Where a robot's harness enters its joint motor, a flat harness plate is drawn against the end of a cast hood. Something must close the gap between them.

- Hood face, measured from the shaft axis: 76 mm wide from y = 66.7 to 81, then narrowing to 64 mm at y = 102.6, with rounded corners.
- In that face: an opening 45 x 21 mm centred at y = 84, and two M5 studs at x = ±27, y = 80.5, standing 5 mm out. Studs and their sleeve nuts stay inside the sealed area.
- The plate is taken off and refitted in service; the seal must stay with the motor.
- Coolant splash, oil mist and metal dust outside.
- 3,000 a year.

Oil mist points to nitrile rubber. The seal is a closed rim following the hood's outline, 5.5 mm wide, which leaves about 5 mm from each stud's axis to the rubber for the sleeve nuts.

It stands 6.5 mm high, above the 5 mm studs, so the plate meets rubber first. Two grooves, 0.8 mm wide and deep, split the front face into three narrow lips. These press harder than one broad face, and a chip under one lip leaves two others.

The back is flat and glued to the hood, so the seal stays put when the plate comes off. The mould parts on that face, and the sides taper away from it for release.

The model, in build123d:

```python
"""Mouth seal."""

from build123d import *

DRAFT, CORE_DRAFT = 1, 2  # degrees, on the rim's inside and outside
HOOD_HALF = 39
HOOD_KNEE = 81
HOOD_UNDER = 66
HOOD_TOP_HALF = 33
HOOD_TOP = 103.5
RIM_T, RIM_W, RIM_GROOVE = 6.5, 5.5, 0.8


def mirrored(right):
    """A whole outline or pattern from its right half, which runs upward."""
    return right + [(-x, *rest) for x, *rest in reversed(right)]


def moved_in(corners, by):
    """Corners (x, y, radius), counter-clockwise, with every side moved inward."""
    out = []
    for a, b, c in zip(corners[-1:] + corners, corners, corners[1:] + corners[:1]):
        u, v = Vector(b[0] - a[0], b[1] - a[1]).normalized(), Vector(c[0] - b[0], c[1] - b[1]).normalized()
        step = (u + v) * (by / (1 + u.dot(v)))
        out.append((b[0] - step.Y, b[1] + step.X, b[2]))
    return out


def outline(corners, z=0):
    """A sketch through corners (x, y, radius), across the axis at z."""
    with BuildSketch(Plane.XY.offset(z)) as sketch:
        with BuildLine():
            FilletPolyline(*[c[:2] for c in corners], radius=[c[2] for c in corners], close=True)
        make_face()
    return sketch.sketch


RIM = mirrored([(HOOD_HALF - 1, HOOD_UNDER + 0.7, 5), (HOOD_HALF - 1, HOOD_KNEE, 20), (HOOD_TOP_HALF - 1, HOOD_TOP - 2, 6)])


def rim_line(inset):
    return [(x, y, max(r - inset, 1.5)) for x, y, r in moved_in(RIM, inset)]


with BuildPart() as seal:
    extrude(outline(RIM), amount=-RIM_T, taper=CORE_DRAFT)
    chamfer(seal.edges().group_by(Axis.Z)[0], 0.5)
    extrude(outline(rim_line(RIM_W), -RIM_T), amount=RIM_T, taper=DRAFT, mode=Mode.SUBTRACT)
    for inset in (1.6, 3.5):  # two grooves leave three sealing lips
        with BuildSketch(Plane.XY.offset(-RIM_T)):
            add(outline(rim_line(inset)))
            add(outline(rim_line(inset + RIM_GROOVE)), mode=Mode.SUBTRACT)
        extrude(amount=RIM_GROOVE, mode=Mode.SUBTRACT)

result = seal.part
```
